This gear carries torque from the first planet carrier of a two-stage gearbox to the four planets of the second stage. Measure from the carrier's front face.

The carrier is a steel plate, 4 mm thick, behind that face. Its bore is still to be cut and will follow your part, up to 20 mm across. Ahead, the planets lie from 1.5 to 11.5 mm, on an orbit of 16.8 mm radius. They have 28 teeth, module 0.6, 20°, shifted in by 0.4 module. A thrust washer of 6.1 mm bore begins at 11.6 mm, and a plain bush of 6 mm bore lies from 12.1 to 18.1 mm. The bush should steady both the sun and the carrier.

Torque is 7.3 N m, with peaks of 22 N m in both directions, at up to 500 rpm in grease. The joint to the carrier must have no play. 3,000 a year.

The orbit and the planets call for 28 teeth, shifted out by 0.4 module. The running teeth are 11.6 mm long, so they cover the planets and end at the washer.

For the joint I let the same teeth run on 4 mm into the carrier and turn their tips down from 18.48 to 17.63 mm. They become a spline at little extra cost, since one hobbing pass cuts both. The full teeth's ends form the shoulder that stops on the carrier. Pressed in, the spline has no play. At peak, 22,000/8.4 = 2,600 N on 28 flanks of about 3.5 × 0.76 mm is 35 MPa.

In front stands a stub of 5.96 mm, 6.5 mm long, which passes the washer and runs in the bush.

The material is 16MnCr5. Running teeth and stub are case-hardened; the spline's tips and the stub are ground.

The part in CadQuery (millimetres):

```python
"""Output sun."""

import math
import cadquery as cq

PRESS = 0.03  # a made shaft over its bore
LEAD_IN = 0.5
EDGE = 0.3
CARRIER_SHIM = (25, 35, 0.5)
CARRIER_BUSH = (6, 8, 6)
MODULE, PRESSURE_ANGLE, SHIFT, BACKLASH = 0.6, 20, 0.4, 0.02  # suns shifted out, planets and ring in
PLANET1_W = 8
SUN2_TEETH = 28
PLANET2_W = 10
WASHER_T = 0.5
PLANET_PLAY = 0.1
HEAD_T = 1
CARRIER1_T = 4
SPLINE_D, SUN2_STUB = 17.6, 6.5  # the second sun's own teeth, topped, are the spline that drives it
REAR_PLATE_T = 4.5
PLANET1_AT = REAR_PLATE_T + CARRIER_SHIM[2] + 0.1 + HEAD_T + PLANET_PLAY
CARRIER1_AT = PLANET1_AT + PLANET1_W + PLANET_PLAY + WASHER_T
SUN2_AT = CARRIER1_AT + CARRIER1_T
PLANET2_AT = SUN2_AT + 0.4 + HEAD_T + PLANET_PLAY
CARRIER2_AT = PLANET2_AT + PLANET2_W + PLANET_PLAY + WASHER_T
SUN2_W = CARRIER2_AT - WASHER_T - SUN2_AT


def turned(point, angle):
    c, s = math.cos(math.radians(angle)), math.sin(math.radians(angle))
    return (point[0] * c - point[1] * s, point[0] * s + point[1] * c)


def gear_flank(teeth, shift, tip, root, thinner):
    """Radius and half tooth angle at the root, and at the foot, middle and tip of the involute."""
    alpha = math.radians(PRESSURE_ANGLE)
    base = MODULE * teeth / 2 * math.cos(alpha)
    at_pitch = (MODULE * (math.pi / 2 + 2 * shift * math.tan(alpha)) - thinner) / (MODULE * teeth) + math.tan(alpha) - alpha
    foot = max(base, root)
    half = lambda r: math.degrees(at_pitch - math.tan(math.acos(base / r)) + math.acos(base / r))
    return [(root, half(foot)), *[(r, half(r)) for r in (foot, (foot + tip) / 2, tip)]]


def gear_outline(teeth, shift, addendum=1, dedendum=1.25, thinner=BACKLASH):
    """Involute teeth, the first on +x."""
    pitch_r = MODULE * (teeth / 2 + shift)
    root, foot, middle, tip = gear_flank(teeth, shift, pitch_r + addendum * MODULE, pitch_r - dedendum * MODULE, thinner)
    step = 360 / teeth
    outline = cq.Workplane("XY").moveTo(*turned((root[0], 0), -root[1]))
    for k in range(teeth):
        at = lambda p, side, more=0: turned((p[0], 0), k * step + side * p[1] + more)
        if foot[0] > root[0]:
            outline = outline.lineTo(*at(foot, -1))
        outline = (
            outline.threePointArc(at(middle, -1), at(tip, -1))
            .threePointArc(at(tip, 0), at(tip, 1))
            .threePointArc(at(middle, 1), at(foot, 1))
        )
        if foot[0] > root[0]:
            outline = outline.lineTo(*at(root, 1))
        outline = outline.threePointArc(at(root, 0, step / 2), at(root, -1, step))
    return outline.close()


def tip_d(teeth, shift):
    return MODULE * (teeth + 2 + 2 * shift)


teeth = gear_outline(SUN2_TEETH, SHIFT).extrude(CARRIER1_T + SUN2_W).translate((0, 0, -CARRIER1_T))

# the full teeth's ends stop on the carrier
spline = (
    cq.Workplane("XY", origin=(0, 0, -CARRIER1_T))
    .circle((SPLINE_D + PRESS) / 2)
    .extrude(CARRIER1_T)
    .faces("<Z")
    .edges()
    .chamfer(LEAD_IN)
)
blank = (
    cq.Workplane("XY")
    .circle((tip_d(SUN2_TEETH, SHIFT) + 0.1) / 2)
    .extrude(SUN2_W)
    .faces(">Z")
    .edges()
    .chamfer(EDGE + 0.05)
    .union(spline)
)
stub = (
    cq.Workplane("XY", origin=(0, 0, SUN2_W))
    .circle((CARRIER_BUSH[0] - 0.04) / 2)
    .extrude(SUN2_STUB)
    .faces(">Z")
    .edges()
    .chamfer(LEAD_IN)
)

result = teeth.intersect(blank).union(stub)
```
